- Swings a sweeper's side-brush arm, and lets the arm fold when the brush hits a post.
- Datum: the upright swing axis. The part turns through a pressed-in plastic bush, 44 mm outside and 15 mm long, on two 40 mm journals end to end: a fixed sleeve above, and below it a collar on the arm's own pin, which turns with the arm.
- A steel pin, 12.04 mm where it is held, stands 70 mm from the axis. An actuator pushes it with up to 1,000 N, 10 mm below this part.
- The arm carries a 16 mm peg, 44 mm from the axis. A separate spring keeps the peg in line with the pin.
- When struck, the peg must move 42° one way or 20° the other, then stop against this part.
- Left and right arms are mirror images; 200 a year in all.
- Spray and grit.

I make it a flat plate, alike on both faces, so turning it over gives the other hand.

The thickness is 15 mm, the length of the bush. It also steadies the pin: 1,000 N acts about 18 mm from mid-plate, and the edge pressure in the hole is about 45 MPa, easy for 6061-T6. Aluminium keeps so thick a plate light. It is laser-cut and anodised; the 12 mm hole is reamed for the pressed pin, and the 44 mm hole is bored to H7 for the pressed bush, as a laser cut through 15 mm is too rough and tapered for either.

The peg runs in a curved slot on the 44 mm radius, 17 mm wide for 0.5 mm of play all round. Its ends are the stops at 42° and 20°. At full actuator force the peg presses there with 1,000 × 70 / 44 = 1.6 kN, or 7 MPa over its width.

The outline wraps the holes and slot ends, with at least 15 mm round each slot end and 13.5 mm between slot and bush.

The model, in build123d:

```python
"""Swing lever. The actuator turns it; the yield spring keeps the arm's peg in line with its pin until the brush strikes something."""

from math import acos, atan2, cos, degrees, dist, radians, sin
from build123d import *

YIELD = (-42, 20)  # a glancing blow folds the arm outward until its ring is level with the bumper, or inward by 100
LEVER = 70
PEG = 44
PEG_D = 16
LEVER_T = 15


def polar(r, angle, centre=(0, 0)):
    return (centre[0] + r * cos(radians(angle)), centre[1] + r * sin(radians(angle)))


def heading(a, b):
    return degrees(atan2(b[1] - a[1], b[0] - a[0]))


def side(y=0):
    """The side view at y: sketch x, y are the product's x, z, and it extrudes toward -y."""
    return Plane.XZ.offset(-y)


def rounds(axis, d, start, end, places=((0, 0),), mode=Mode.ADD):
    """Cylinders along an axis; places are the other two coordinates, in the order x, y, z."""
    plane = {"x": Plane.YZ.offset(min(start, end)), "y": side(max(start, end)), "z": Plane.XY.offset(min(start, end))}[axis]
    extrude(Sketch([plane * Pos(*p) * Face(Wire.make_circle(d / 2)) for p in places]), abs(end - start), mode=mode)


def holes(axis, d, start, end, places=((0, 0),)):
    rounds(axis, d, start, end, places, Mode.SUBTRACT)


def hull(circles, plane=Plane.XY):
    """The face that a band round circles (x, y, r) encloses; they are listed anticlockwise."""
    pairs = list(zip(circles, [*circles[1:], circles[0]]))
    normals = [heading(a, b) - degrees(acos((a[2] - b[2]) / dist(a[:2], b[:2]))) for a, b in pairs]
    edges = []
    for k, (a, b) in enumerate(pairs):
        before, wrap = normals[k - 1], (normals[k] - normals[k - 1]) % 360
        edges.append(Edge.make_three_point_arc(*(polar(a[2], before + wrap * t, a) for t in (0, 0.5, 1))))
        edges.append(Edge.make_line(polar(a[2], normals[k], a), polar(b[2], normals[k], b)))
    return plane * Face(Wire(edges))


first, last, play = 90 - YIELD[1], 90 - YIELD[0], 0.5
ends = [first + degrees(play / PEG), (first + last) / 2, last - degrees(play / PEG)]
with BuildPart() as p:
    extrude(hull([(0, 0, 32), (*polar(PEG, first), 24), (0, LEVER, 16), (*polar(PEG, last), 24)], Plane.XY.offset(-LEVER_T / 2)), LEVER_T)
    with BuildSketch():
        SlotArc(Edge.make_three_point_arc(*(polar(PEG, a) for a in ends)), PEG_D + 2 * play)
    extrude(amount=LEVER_T, both=True, mode=Mode.SUBTRACT)
    holes("z", 44, -LEVER_T, LEVER_T)
    holes("z", 12, -LEVER_T, LEVER_T, [(0, LEVER)])

result = p.part
```
